A lift-out spill tray sits on a liquid handler's base and must return to the same place each time. Design the peg that locates it.

From the tray's underside downwards: the base is 4 mm thick, with an 11.2 mm hole on one side and a slot 11.2 mm wide on the other, 620 mm apart. A stiffening bar welded under the base closes both from below. From the underside upwards: the tray's floor is 2 mm aluminium. It must stay liquid-tight, and the peg's fixing must not stand above it.

Two pegs point down into the base. A third stands upright in the tray's rear right corner, from the same stock item. With its fittings but no racks, the tray weighs 27 N and is lifted by hand, often a little askew. Spills of water and ethanol are normal. That makes 900 pegs a year.

Pegs that live in spills and rub in a hole at every cleaning should not corrode or wear, so they are turned from 304 stainless.

The working part is a flange 11 mm in diameter and 1.5 mm high, 0.2 mm smaller than the hole. Being so short, it lets go after 1.5 mm of lift and does not jam when the tray is raised askew. Below it a cone narrows to 7 mm and leads the peg back into the hole. The peg stands 3.5 mm out of the tray (`DOWEL_H`), which leaves 0.5 mm free above the stiffening bar. A peg of the base's full 4 mm would leave no gap there, so a slightly thin base or a little dirt in the hole would hold the tray up on its pegs.

A 5 mm shank passes through the tray and is spun over into a countersink, forming a 7 mm head flush with the sheet. The model shows it so formed; the shank is turned straight and 2.45 mm long, as the countersink takes up 0.45 mm beyond the sheet's 2 mm. The flange bears on one face and the formed head fills the other, which closes the hole against liquid. No thread or loose nut is left in the tray.

The model, in FreeCAD:

```python
"""Tray dowel, as riveted. z = 0 is the tray's underside, and z points down into the base."""

import FreeCAD as App
import Part
from FreeCAD import Vector

SHEET = 2
PIN_D = 7
PIN_FLANGE = 11
PIN_LAND = 1.5
RIVET_D = 5
RIVET_HEAD = 7
DOWEL_H = 3.5  # ends 0.5 above the bar that closes the base's hole


def turned(*profile):
    """A profile of (diameter, z) corners revolved about z."""
    points = [Vector(d / 2, 0, z) for d, z in profile]
    face = Part.Face(Part.makePolygon(points + points[:1]))
    return face.revolve(Vector(0, 0, 0), Vector(0, 0, 1), 360)


def riveted(*profile):
    """A pin whose shank is spun over into the sheet's countersink: flush, and liquid-tight."""
    return turned((0, -SHEET), (RIVET_HEAD, -SHEET), (RIVET_D, (RIVET_HEAD - RIVET_D) / 2 - SHEET), (RIVET_D, 0), *profile)


result = riveted((PIN_FLANGE, 0), (PIN_FLANGE, PIN_LAND), (PIN_D, DOWEL_H), (0, DOWEL_H))
Part.show(result)
```
